An air heater on a steel shield hangs in the rear duct of a culture cabinet, and a post at each end must carry it between a baffle and the roof, whose facing surfaces are 212 mm apart. The shield comes in from behind on 12 mm insulating spacers, with M3 x 25 screws through its 2 mm sheet at 60 and 120 mm above the baffle, 155 mm either side of the heater's middle; the heater itself ends at 138 mm and may reach 100 °C. Heater and shield weigh 0.8 kg together, air at up to 45 °C must flow up past the posts, and 300 are needed a year.

The load is small, about 4 N on each post; heat and airflow matter more. I use a plain acrylic strip, 20 mm wide and 10 mm thick, cemented to the baffle below and the roof above. Each end gives 200 mm² of joint, so the cement sees only 0.02 MPa.

At 20 mm wide, the post's edge stays 7 mm clear of the heater's end, and the two posts together block only 40 mm of the duct's width. The spacers keep the shield off the acrylic.

Two M3 threads go right through the 10 mm thickness. After 14 mm of shield and spacer, the 25 mm screw has 11 mm left, so it fills the whole thread. The heater can then be taken out from behind, while the posts stay in place.

The strip is routed from sheet, 212 mm long, and has no other features.

The part in FreeCAD (millimetres):

```python
"""Upright, drawn flat: y is the height above the bench, with the baffle's top at y = 310, and z is the thickness."""

import FreeCAD as App
import Part
from FreeCAD import Vector

THICK = 10
TOP = 532
UNDER = TOP - THICK
BAFFLE_Z = 300
HEATER_Z = 400
SHIELD_SCREWS = [(x, z) for x in (-155, 155) for z in (-30, 30)]
UPRIGHT_W = 20

bottom = BAFFLE_Z + THICK
upright = Part.makeBox(UPRIGHT_W, UNDER - bottom, THICK, Vector(-UPRIGHT_W / 2, bottom, 0))
holes = [
    Part.makeCylinder(3 / 2, THICK + 2, Vector(0, HEATER_Z + z, -1))
    for _, z in SHIELD_SCREWS[:2]
]

result = upright.cut(holes)
Part.show(result)
```
